Handle for a quarter-turn valve, 2,000 a year. Origin: stem axis, at the height of the ports' axis.

The lever sits on a spacer at 80 mm height, around a 17 mm square stem, 21.6 mm over its corners, that ends at 84.5. A 35 mm washer and a nut clamp it; the washer must clear the end of that square. From there the lever runs out above a pipe flange whose clamp reaches 62.5 mm high, between 85 and 105 mm from the stem. A hand needs at least 35 mm above that clamp. A soft cover will add about 2 mm all round the grip.

Starting the valve takes about 25 N m, and the hand may push with no more than 180 N. The end may swing at most 225 mm from the stem. Against a stop, someone may push sideways with 250 N, 25 mm inside the end; the lever must not stay bent.

The hand, 25 mm inside the end, needs at least 25 / 180 = 139 mm of arm. A 199 mm reach gives about 175 mm, and 143 N.

A flat strip at 80 would leave only 17.5 mm above the clamp. A 45° crank lifts the grip by 28.5 mm, for 44 mm of hand room under the cover. Its first bend starts about 19 mm out, just beyond the washer.

The sideways push twists the sloping part with 250 x 0.707 x (175 - 23 - 28.5) = 21.8 N m. At 29.5 x 5 mm the shear is 99 MPa, against 118 at yield for 304; 4 mm thickness would give 154.

The blank is laser cut, its 17.1 mm square broached, and the strip bent over a 6.5 mm inner radius, more than its thickness. The hole bears on 4.5 mm of the stem's square.

The part in build123d (millimetres):

```python
"""Lever. Here z = 0 is the middle of the strip's thickness at the stem, 82.5 mm above the ports' axis."""

from math import radians, tan
from build123d import *

PLAY = 0.1
STEM_AF = 17
SQUARE_CORNER = 1.5
LEVER_W, LEVER_T = 29.5, 5
REACH, TIP_R, TIP_CORNER = 199, 17, 6
TAIL, TAIL_R, TAIL_CORNER = 33.5, 22, 3
CRANK_AT, CRANK_ANGLE, CRANK_RISE, BEND_R = 23, 45, 28.5, 6.5
KNEE = CRANK_AT + CRANK_RISE / tan(radians(CRANK_ANGLE))


def drive_hole(stock=0):
    """The square hole that keys a plate to the stem, less any stock for the broach."""
    with BuildSketch() as hole:
        RectangleRounded(STEM_AF + PLAY - stock, STEM_AF + PLAY - stock, SQUARE_CORNER)
    return hole.sketch


def crank_line(start, end):
    """The middle of the cranked strip, seen from the side."""
    with BuildLine(Plane.XZ) as line:
        FilletPolyline((start, 0), (-CRANK_AT, 0), (-KNEE, CRANK_RISE), (end, CRANK_RISE), radius=BEND_R + LEVER_T / 2)
    return line.wire()


def strip(length, width, end_r, corner):
    """A strip from the stem along +x, with a bowed end."""
    with BuildSketch() as outline:
        SlotOverall(2 * length, 2 * end_r)
        Rectangle(2 * length, width, align=(Align.MIN, Align.CENTER), mode=Mode.INTERSECT)
        fillet(vertices().filter_by(lambda v: v.X > 1 and abs(v.Y) > 1), corner)
    return outline.sketch


def lever_outline(reach, stock=0):
    with BuildSketch() as outline:
        add(strip(TAIL, LEVER_W, TAIL_R, TAIL_CORNER))
        add(strip(reach, LEVER_W, TIP_R, TIP_CORNER), rotation=180)
        add(drive_hole(stock), mode=Mode.SUBTRACT)
    return outline.sketch


with BuildPart() as lever:
    with BuildSketch(Plane.YZ.offset(2 * TAIL)):
        Rectangle(2 * LEVER_W, LEVER_T)
    sweep(path=crank_line(2 * TAIL, -REACH))
    extrude(lever_outline(REACH), 2 * CRANK_RISE, both=True, mode=Mode.INTERSECT)

result = lever.part
```
